A kettle is both filled, from a 24 mm tap outlet, and poured through this spout, which goes into the finished body from inside and must stay tight against boiling water and 3 kPa. Take the centre of the body's 39.2 mm hole, on the outer face of its flat 0.9 mm sheet, as datum: the mouth's centre lies 34.7 mm up the hole's axis and 0.4 mm behind it, and the rim's plane rises 16.5° towards the front. A cap closes the rim with a flat land that begins 16.3 mm from the mouth's centre and ends at 20.5 mm, or 23.5 mm at the front, while the handle behind leaves a space 46.4 mm across for the first 3 mm, then one tapering from 41 to 37 mm at the mouth. Yearly need: 60,000.

The tap sets the bore: 34 mm inside leaves 5 mm all round a 24 mm outlet. At the front the rim runs out into a small pouring lip, 20.5 mm from the mouth's centre, which still falls under the cap's land.

I draw it from 0.8 mm aluminium 3003 in four stages, with annealing between, because the tube is long for its width and its root must still be soft for a last fold. The wall narrows all the way from the 39.2 mm root, and even the lip stays 19.3 mm from the hole's axis, so the tube passes through the hole.

A 44 mm flange stops it inside the body. The tube just outside is then upset into a bead 46 mm across and 2.4 mm high, trapping the sheet's edge from both sides with no heat near the body's finish. Metal folded on metal can still weep, so a film of food-grade sealing compound, fit for boiling water, goes on the flange and round the hole's edge before the bead is closed. The bead is open, with a groove inside it, so the sheet is never folded flat on itself.

The model, in CadQuery:

```python
"""Spout."""

from math import acos, atan2, cos, degrees, radians, sin
import cadquery as cq

SHELL_T = 0.9
SEAT_TILT = 29
MOUTH_TILT = 12.5
SEAT = cq.Location((70, 0, 108), (0, SEAT_TILT, 0))
MOUTH = cq.Location((86.5, 0, 138.5), (0, MOUTH_TILT, 0))
SPOUT_T, ROOT_R, ROOT_Z, BEAD_R, BEAD_H = 0.8, 19.6, 3, 23, 2.4
MOUTH_R, LIP_REACH, LIP_R = 17.8, 20.5, 4  # the mouth clears a 24 mm tap outlet
FLANGE_R = 22
FLANK = degrees(acos((MOUTH_R - LIP_R) / (LIP_REACH - LIP_R)))  # where the round mouth runs into its lip


def polar(radius, angle, x=0, y=0):
    """The point at an angle on a circle about (x, y)."""
    return x + radius * cos(radians(angle)), y + radius * sin(radians(angle))


def mouth_rim(inset):
    """The mouth's outline, flat about its own origin."""
    round_r, lip_r, lip_x = MOUTH_R - inset, LIP_R - inset, LIP_REACH - LIP_R
    return (
        cq.Workplane("XY")
        .moveTo(*polar(round_r, FLANK))
        .threePointArc((-round_r, 0), polar(round_r, -FLANK))
        .lineTo(*polar(lip_r, -FLANK, lip_x))
        .threePointArc((lip_x + lip_r, 0), polar(lip_r, FLANK, lip_x))
        .close()
        .val()
    )


def mouth_line(inset):
    return mouth_rim(inset).moved(SEAT.inverse * MOUTH)


def root_line(inset, z):
    """A circle in four arcs, one for each stretch of the mouth."""
    radius = ROOT_R - inset
    centre = mouth_rim(inset).Center().x
    squash = cos(radians(2 * (SEAT_TILT - MOUTH_TILT)))
    # the angles at which the ends of the mouth's flanks meet the root
    flank, lip = (
        degrees(atan2(y, (x - centre) * squash))
        for x, y in (polar(MOUTH_R - inset, FLANK), polar(LIP_R - inset, FLANK, LIP_REACH - LIP_R))
    )
    start = FLANK / 4
    root = cq.Workplane("XY", origin=(0, 0, z)).moveTo(*polar(radius, start))
    for first, last in ((start, 360 - flank), (-flank, -lip), (-lip, lip), (lip, start)):
        root = root.threePointArc(polar(radius, (first + last) / 2), polar(radius, last))
    return root.wire().val()


def spout_cone(inset=0):
    return cq.Workplane(obj=cq.Solid.makeLoft([root_line(inset, ROOT_Z), mouth_line(inset)], True))


half = SPOUT_T / 2
bead_r, out, down = BEAD_H / 2 - half, BEAD_R - BEAD_H / 2 - ROOT_R + half, ROOT_Z - BEAD_H / 2  # the bead's centre, from the root
groove_r = (out**2 + down**2 - bead_r**2) / (2 * (out + bead_r))
rise = degrees(atan2(out - groove_r, down))
groove = (ROOT_R - half + groove_r, ROOT_Z)
bead = (BEAD_R - BEAD_H / 2, BEAD_H / 2)
throat_x = ROOT_R + SHELL_T / 2

# a groove and a raised bead outside the shell, and a flange inside it
collar = (
    cq.Workplane("XZ")
    .moveTo(ROOT_R, ROOT_Z)
    .threePointArc(
        polar(groove_r - half, 225 + rise / 2, *groove),
        polar(groove_r - half, 270 + rise, *groove),
    )
    .threePointArc(polar(bead_r + half, rise / 2, *bead), (bead[0], 0))
    .lineTo(throat_x, 0)
    .threePointArc((throat_x - SHELL_T / 2, -SHELL_T / 2), (throat_x, -SHELL_T))
    .lineTo(FLANGE_R, -SHELL_T)
    .lineTo(FLANGE_R, -SHELL_T - SPOUT_T)
    .lineTo(throat_x, -SHELL_T - SPOUT_T)
    .threePointArc((throat_x - SHELL_T / 2 - SPOUT_T, -SHELL_T / 2), (throat_x, SPOUT_T))
    .lineTo(bead[0], SPOUT_T)
    .threePointArc(
        polar(bead_r - half, rise / 2, *bead),
        polar(bead_r - half, 90 + rise, *bead),
    )
    .threePointArc(polar(groove_r + half, 225 + rise / 2, *groove), (ROOT_R - SPOUT_T, ROOT_Z))
    .close()
    .revolve(360, (0, 0, 0), (0, 1, 0))
)

result = spout_cone().cut(spout_cone(SPOUT_T)).union(collar)
```
